This part is the dense body of a vacuum chuck on which 200 mm wafers are ground to within 3 µm. Depths are from the wafer's plane.

A porous alumina plate, 195.9 mm in diameter and 8 thick, lies in the body, flush with the top. The wafer must also seal on solid material round it. A gauge tip rests on the solid rim at radius 102.5. The steel base below is 244 mm in diameter, its face at 25. It has a 50 mm recess, 8.5 deep, with an O-ring at the mouth and a 10 mm vacuum hole in the middle, and six M6 threads on a 227 mm circle.

Vacuum is 80 kPa and must reach the whole porous plate. The wheel presses with 300 N and sweeps over everything, so screw heads stay below the plane. Rim and porous plate are ground together in the machine. Gritty water, 600 rpm. Quantity: 90 a year.

Rim and porous plate are ground in one pass, so I make the body of alumina too; a softer rim would wear away from the plate. It is pressed, grooved while green and fired. Then the seats are ground, the screw holes diamond drilled and the rim lapped.

The pocket is 196 mm wide and 8 mm deep. The rim round it reaches 210 mm: the wafer seals on its inner 2 mm, and the gauge tip has 4.5 mm of flat outside the wafer. Three ring grooves and a cross, 5 mm wide and 3 deep, spread the vacuum from a 10 mm hole. The hold is 0.0302 m² x 80,000 Pa = 2.4 kN.

The screws sit on a step 10 mm down, so their 6 mm heads end 4 mm below the wheel. Their holes are 7 mm: a 49.96 mm spigot does the centring, and no screw shank bears on the brittle ceramic. The floor is 17 mm thick, 14 mm under the grooves, and lies on the base.

CAD program (CadQuery, mm):

```python
"""Chuck frame."""

import cadquery as cq

POROUS_D = 196
POROUS_T = 8
LAND_D = 210
CHUCK_D = 244
CHUCK_PCD = 227
FRAME_RIM = -10
FRAME_UNDER = -25
FRAME_HOLE = 7  # ISO 273 coarse for M6: the spigot alone centres the frame, and no shank bears on the ceramic
CHUCK_SPIGOT = 50
SHAFT_BORE = 10


def boss(d, z0, z1):
    return cq.Workplane("XY", origin=(0, 0, z0)).circle(d / 2).extrude(z1 - z0)


def ring(outside, bore, z0, z1):
    return cq.Workplane("XY", origin=(0, 0, z0)).circle(outside / 2).circle(bore / 2).extrude(z1 - z0)


FRAME_SPIGOT = (CHUCK_SPIGOT - 0.04, FRAME_UNDER - 8)  # diameter, end


def chuck_frame_blank(stock=0.0):
    """With so much stock on the faces that are ground after firing."""
    groove, (spigot, end) = -POROUS_T - 3, FRAME_SPIGOT
    # the top land takes a 200 mm wafer to SEMI M1
    frame = (
        boss(CHUCK_D, FRAME_UNDER - stock, FRAME_RIM)
        .union(boss(spigot + 2 * stock, end, FRAME_UNDER - stock).faces("<Z").edges().chamfer(1 + stock))
        .union(boss(LAND_D, FRAME_RIM, stock).faces(">Z").edges().chamfer(0.5 + stock))
        .cut(boss(SHAFT_BORE, end, stock - POROUS_T))
        .cut(boss(POROUS_D - 2 * stock, stock - POROUS_T, stock))
    )
    for d in (70, 125, 180):
        frame = frame.cut(ring(d + 5, d - 5, groove, 0))
    for angle in (0, 90):
        frame = frame.cut(cq.Workplane("XY", origin=(0, 0, groove)).slot2D(182, 5, angle).extrude(-groove))
    return frame


screw_holes = (
    cq.Workplane("XY", origin=(0, 0, FRAME_UNDER))
    .polarArray(CHUCK_PCD / 2, 0, 360, 6)
    .circle(FRAME_HOLE / 2)
    .extrude(FRAME_RIM - FRAME_UNDER)
)

result = chuck_frame_blank().cut(screw_holes)
```
